- Quantity first: 20,000 a year, for small greased gearboxes.
- Job: the driven wheel of an intermediate stage. It passes its torque to a hardened pinion that it is fixed to.
- Driven by: a 12-tooth pinion, module 0.5, 20 degrees, profile shift +0.3, with its axis 9 mm away.
- Sits on: the other pinion's knurled spigot, 5.03 mm across and 3 mm long, against the ends of that pinion's teeth.
- Axial room: 4 mm between neighbouring gears, play included.
- Load: 17 N at the teeth with the motor stalled, either way round.
- Speed: up to 1,200 rpm.

The distance fixes the teeth: 9 mm at module 0.5 is 36 teeth in all, so this wheel has 24. Its shift is -0.3, which balances the pinion's and keeps the distance at 9 mm. The tip diameter comes to 12.7 mm. I thin the teeth by 0.04 mm for backlash.

At 20,000 a year I press it from steel powder, sinter it and size the bore. A plain disc without hub or web fills evenly in the die and leaves it straight. It is 3 mm wide, the spigot's length, and leaves 1 mm of the axial room. With a form factor of 0.3 the teeth see 17 / (3 x 0.5 x 0.3) = 38 MPa, well within sintered steel.

The 5 mm bore presses on the knurl with 0.03 mm of interference. It is chamfered 0.3 mm at both ends, so the wheel goes on either way round.

CAD program (build123d, mm):

```python
"""Middle gear."""

from math import acos, cos, degrees, pi, radians, sin, tan
from build123d import *

LEAD_IN = 0.3  # chamfer of seats, bores and pins that are pressed or slid together
SEAT_D = 5
MODULE, PRESSURE_ANGLE, TOOTH_THINNING = 0.5, 20, 0.04
MIDDLE_TEETH = 24
SHIFT = 0.3
WHEEL_B = 3


def polar(radius, angle):
    return radius * cos(radians(angle)), radius * sin(radians(angle))


def gear_outline(teeth, shift, z=0):
    """Involute spur teeth, one of them on +x."""
    alpha, pitch_r = radians(PRESSURE_ANGLE), MODULE * teeth / 2
    base_r, tip_r, root_r = pitch_r * cos(alpha), pitch_r + MODULE * (1 + shift), pitch_r - MODULE * (1.25 - shift)
    thickness = MODULE * (pi / 2 + 2 * shift * tan(alpha)) - TOOTH_THINNING

    def half_angle(r):
        roll = acos(min(base_r / r, 1))
        return degrees(thickness / (2 * pitch_r) + tan(alpha) - alpha - tan(roll) + roll)

    start_r = max(base_r, root_r)
    flank = (start_r, (start_r + tip_r) / 2, tip_r)
    with BuildSketch(Plane.XY.offset(z)) as sketch:
        with BuildLine():
            for k in range(teeth):
                at, step = 360 * k / teeth, 360 / teeth
                for side in (-1, 1):
                    ThreePointArc(*[polar(r, at + side * half_angle(r)) for r in flank])
                    if root_r < base_r:
                        Line(polar(root_r, at + side * half_angle(base_r)), polar(base_r, at + side * half_angle(base_r)))
                ThreePointArc(*[polar(tip_r, at + side * half_angle(tip_r)) for side in (-1, 0, 1)])
                ThreePointArc(*[polar(root_r, at + a) for a in (half_angle(root_r), step / 2, step - half_angle(root_r))])
        make_face()
    return sketch.sketch


def gear(teeth, shift, width, bore):
    with BuildPart() as part:
        extrude(gear_outline(teeth, -shift), width)
        Hole(bore / 2)
        chamfer(part.edges().filter_by(GeomType.CIRCLE).sort_by(SortBy.LENGTH)[-2:], LEAD_IN)
    return part.part


MIDDLE_GEAR = (MIDDLE_TEETH, SHIFT, WHEEL_B, SEAT_D)

result = gear(*MIDDLE_GEAR)
```
